At each front corner of a furnace cabinet a post stands between a base rail and a top rail, 1,628 mm apart, flush with their outer sides. Covers are screwed to its outer flank with M6 at 35, 500, 925, 995 and 1,575 mm above its foot, and the right-hand post also takes three door hinges, with M6 pairs at 137 and 173, 787 and 823, and 1,437 and 1,473 mm, all on one upright line 40 mm behind the post's front face. The 1,600 kg furnace is lifted by four eyes at the top corners, of which two may take the whole weight, so a post must bear a plumb pull of 7.9 kN, 20 mm inward of its middle and 10 mm behind it; 40 posts are needed a year.

Lifting is the worst load, and a 60 x 60 x 3 mm tube bears it easily. With two screw holes at one height, 625 mm² of steel remains, and 7,900 / 625 = 13 MPa in tension. The eye stands off the post's middle, and with section moduli of 10,700 and 11,600 mm³ at the holes its pull adds 7,900 x 20 / 10,700 + 7,900 x 10 / 11,600 = 22 MPa in bending. Together that is 35 MPa, far below the steel's yield point of 235 MPa. S235 tube needs only sawing, drilling and tapping, and it welds straight to the rails.

The 3 mm wall gives an M6 screw three turns of thread, enough for sheet covers and light doors, so no nuts have to be reached inside the tube.

One flank has the five cover holes, the opposite one has these five and the six for the hinges. Whichever corner the post stands at, the right pattern faces outward, and one piece serves left and right. The holes lie 10 mm behind the tube's middle, on the line that the covers ask for.

The model, in build123d:

```python
"""Front post. Tapped on both flanks, so that it serves left and right."""

from build123d import *

HEIGHT = 1850
SHEET = 2
BASE_TOP = 160
BAND_Z = 1770
LOWER_SCREW_Z = (195, 660, 1085)
UPPER_SCREW_Z = (1155, 1735)
SERVICE_SCREW_Z, ACCESS_SCREW_Z = (195, 485), (555, 1085)
REAR_SCREW_Z = ACCESS_SCREW_Z + UPPER_SCREW_Z
RAIL, POST, TUBE_WALL, TUBE_R = 80, 60, 3, 6
TOP_Z = HEIGHT - SHEET - POST / 2
POST_LENGTH = TOP_Z - POST / 2 - BASE_TOP
BAY_GAP = 4
BAY_Z = (BASE_TOP + BAND_Z) / 2
BAY_HINGE_V = (-650, 0, 650)
MOUNT_SCREW_Z = (250, 730, 1210, 1690)
X, Y, Z = Vector(1, 0, 0), Vector(0, 1, 0), Vector(0, 0, 1)
ORIGIN, CUT = Vector(0, 0, 0), Mode.SUBTRACT
STANDING = (Align.CENTER, Align.CENTER, Align.MIN)


def rod(d, start, along, length, mode=Mode.ADD):
    with Locations(Plane(origin=start, z_dir=along)):
        Cylinder(d / 2, length, align=STANDING, mode=mode)


def rounded(width, height, radius):
    with BuildSketch(mode=Mode.PRIVATE) as sketch:
        RectangleRounded(width, height, radius)
    return sketch.sketch


def prism(sketch, plane, start, end, mode=Mode.ADD):
    """The sketch, laid on the plane and extruded between two heights over it."""
    extrude(plane.offset(start) * sketch, end - start, dir=plane.z_dir, mode=mode)


def box_tube(width, height, plane, start, end):
    prism(rounded(width, height, TUBE_R), plane, start, end)
    prism(rounded(width - 2 * TUBE_WALL, height - 2 * TUBE_WALL, TUBE_R - TUBE_WALL), plane, start, end, CUT)


FLANK_ROW, REAR_ROW, FLANK_OFFSET = LOWER_SCREW_Z + UPPER_SCREW_Z, SERVICE_SCREW_Z + REAR_SCREW_Z, Y * ((RAIL - POST) / 2)
BAY_HINGE_SCREWS = [(FLANK_OFFSET.Y - (POST + BAY_GAP) / 2, v) for v in (-18, 18)]  # in line with the side screws
BAY_ROW = FLANK_ROW + tuple(BAY_Z + hinge + v for hinge in BAY_HINGE_V for _, v in BAY_HINGE_SCREWS)
POST_ROWS = {                                   # the way that a wall faces, the offset across it, the holes' heights
    "Front post": [(-X, FLANK_OFFSET, FLANK_ROW), (X, FLANK_OFFSET, BAY_ROW)],
    "Rear post": [(-X, -FLANK_OFFSET, FLANK_ROW), (X, -FLANK_OFFSET, BAY_ROW), (Y, ORIGIN, REAR_ROW)],
    "Mullion": [(X, ORIGIN, MOUNT_SCREW_Z), (Y, X * (-POST / 4), REAR_ROW), (Y, X * (POST / 4), REAR_ROW)],
}


def post_holes(name):
    """The mouths of an upright's M6 holes, each with the way that its wall faces."""
    return [(way * (POST / 2) + offset + Z * (z - BASE_TOP), way) for way, offset, heights in POST_ROWS[name] for z in heights]


name = "Front post"

with BuildPart() as part:
    box_tube(POST, POST, Plane.XY, 0, POST_LENGTH)
    for at, way in post_holes(name):
        rod(6, at, -way, TUBE_WALL, CUT)

result = part.part
```
